Design the terminal body that clamps a circuit's wire onto the flat copper strap of a breaker pole.

- Current: 40 A continuously.
- Wires: 4 to 16 mm², stranded or solid, pushed in along the strap.
- Strap: 8 x 1.6 mm, tin-plated. Its underside is the datum, and it reaches 10.5 mm into the terminal.
- An M6 x 12 set screw with a chamfered point comes from the front, square to the strap and over its middle. It must press the wire onto the strap, and no strand may escape sideways from its point.
- The strap must not lift while no wire is fitted.
- Room in the insulating case: 11.4 mm along the strap, 13.2 mm across, and from 3.2 mm below the datum to 16 mm above it. The case keeps the body from turning.
- Indoors, up to 40 °C.
- 60,000 a year.

Everything but the screw's thread runs in the wire's direction, so one extruded section can hold it all. Slices 11 mm long are sawn off, tapped and tinned. At 60,000 a year that pays for the extrusion die, and 6061-T6 gives a firm thread.

The body is 13 mm wide and 18.8 mm high. At the bottom of its opening lies a slot 8.4 x 1.9 mm for the strap. Lips, their edges rounded to 0.3 mm, reach 1.4 mm over each side of the slot and keep the strap down.

Between them the opening is 5.6 mm wide, and above them it spreads at 45° to 7 mm. This trough gathers the strands under the screw's point; on a flat floor they would spread into the corners. From the strap to the roof are 7 mm. A 16 mm² wire is about 5 mm thick, so it goes in easily.

The screw's push is taken by the floor, 3 mm thick, and by side walls of 3 mm, or 2.3 mm beside the slot. Over the opening stand 7.2 mm of metal, seven turns of M6 thread.

The part in build123d (millimetres):

```python
"""Lug. X runs along the wire and Y toward the front; the strap's underside, the datum, lies at Y = -29.8."""

from build123d import *

LOAD_T = 1.6
LOAD_TAIL_Y = -29
LUG_LONG = 11
LUG_W = 13
LUG_BOTTOM = -32.8
LUG_TOP = -14
LUG_WINDOW = 7
LUG_SLOT_W, LUG_SLOT_T, LUG_TROUGH, LUG_CORNER = 8.4, 1.9, 4.8, 0.3  # for the strap; above it the window widens at 45 degrees
LUG_THREAD = 6
LUG_FLOOR = LOAD_TAIL_Y - LOAD_T / 2
LUG_ROOF = LUG_FLOOR + LOAD_T + LUG_WINDOW
CUT = Mode.SUBTRACT
SIDES = (-1, 1)


def outline(corners):
    """A closed outline with rounded corners."""
    points = [c[:2] for c in corners]
    if sum(a[0] * b[1] - a[1] * b[0] for a, b in zip(points, points[1:] + points[:1])) < 0:
        points.reverse()
    with BuildSketch() as shape:
        Polygon(*points, align=None)
        for x, y, radius in (c for c in corners if len(c) == 3):
            fillet(shape.vertices().sort_by_distance((x, y, 0))[0], radius)
    return shape.sketch


def field(x0, x1, y0, y1, radius=0):
    return outline([(x, y, radius) if radius else (x, y) for x, y in ((x0, y0), (x1, y0), (x1, y1), (x0, y1))])


def discs(diameter, *centres):
    with BuildSketch() as shape:
        with Locations(*centres):
            Circle(diameter / 2)
    return shape.sketch


def prism(sketch, start, end, plane=Plane.XY, mode=Mode.ADD):
    """Extrudes a sketch between two levels of a plane."""
    extrude(plane.offset(start) * sketch, amount=end - start, dir=plane.z_dir, mode=mode)


ALONG_X = Plane((0, 0, 0), x_dir=(0, 0, -1), z_dir=(1, 0, 0))  # a sketch's x is -Z, its y is Y
ALONG_Y = Plane((0, 0, 0), x_dir=(1, 0, 0), z_dir=(0, 1, 0))  # a sketch's x is X, its y is -Z


def lug_section():
    """The trough over the strap matches the screw's chamfer, and gathers all strands under its point."""
    lip = LUG_FLOOR + LUG_SLOT_T
    right = [(LUG_SLOT_W / 2, LUG_FLOOR), (LUG_SLOT_W / 2, lip), (LUG_TROUGH / 2, lip),
             (LUG_WINDOW / 2, lip + (LUG_WINDOW - LUG_TROUGH) / 2), (LUG_WINDOW / 2, LUG_ROOF)]
    with BuildSketch() as section:
        add(field(-LUG_W / 2, LUG_W / 2, LUG_BOTTOM, LUG_TOP, 1))
        add(outline([(side * x, y, LUG_CORNER) for side in SIDES for x, y in right[::side]]), mode=CUT)
    return section.sketch


with BuildPart() as lug:
    prism(lug_section(), -LUG_LONG / 2, LUG_LONG / 2, ALONG_X)
    prism(discs(LUG_THREAD, (0, 0)), LUG_ROOF, LUG_TOP, ALONG_Y, CUT)

result = lug.part
```
